A mobile robot backs up to a dock and charges through two bare contacts in its rear. Design the contact.

- It carries 30 A at 48 V for about two hours at a time.
- A sprung dock pin, 4 mm across at its tip, lands within 14 mm sideways and 8 mm up or down of the contact's centre.
- It lies on a flat plastic block whose face is 4 mm behind the robot's skin. The contact face must be flush with the skin, with nothing proud of it.
- The block has two M4 threads, 15 mm above and below the centre, and a 9 mm hole at the centre for a lead soldered on from behind.
- The two contacts sit 56 mm apart, centre to centre, in a window 64 mm high. At least 15 mm must stay bare between them.
- 200 a year, in a shop with coolant mist.

Flush with the skin on a block 4 mm behind it means a plate 4 mm thick. I make it of copper, which conducts well. Its section of 36 × 4 mm carries 30 A at 0.2 A/mm², so heating in the plate is no concern. Under the pin it is: bare copper tarnishes in coolant mist, and a film of 10 mΩ makes 9 W there at 30 A. So the contact gets 10 µm of nickel all over, whose own oxide stays thin, and to which the lead can still be soldered.

The plate is 36 mm wide. A pin that lands 14 mm off centre still has its whole tip on copper, and 20 mm stays bare between the two contacts. It is 46 mm high, which leaves 9 mm to the window above and below.

Two countersinks bring the M4 heads flush with the face. They start 10.5 mm from the centre, just outside the 10 mm that the pin's edge can reach. The outline is laser-cut with 4 mm corners, and only the countersinks and the nickel need further steps.

The model, in OpenSCAD:

```openscad
// Charging contact.

$fn = 96;
eps = 0.01;

CONTACT_T = 4;
CONTACT_W = 36;
CONTACT_H = 46;
CONTACT_R = 4;
CONTACT_SCREW = 4;
CONTACT_SCREW_CLEAR = 4.5;
CONTACT_SCREW_Y = 15;


module slab(w, h, r, height) {
    linear_extrude(height)
        offset(r)
            square([w - 2 * r, h - 2 * r], center = true);
}


// A through hole with a 90 degree countersink, from a face at z = 0 down.
module countersink(d, clear, depth) {
    translate([0, 0, -depth - eps])
        cylinder(d = clear, h = depth + 2 * eps);
    translate([0, 0, -0.62 * d])
        cylinder(r1 = d / 2, r2 = 1.12 * d + eps, h = 0.62 * d + eps);
}


// Copper, with 10 µm of nickel all over once it is cut and countersunk.
module charging_contact() {
    difference() {
        slab(CONTACT_W, CONTACT_H, CONTACT_R, CONTACT_T);
        for (y = [-CONTACT_SCREW_Y, CONTACT_SCREW_Y])
            translate([0, y, CONTACT_T])
                countersink(CONTACT_SCREW, CONTACT_SCREW_CLEAR, CONTACT_T);
    }
}


charging_contact();
```
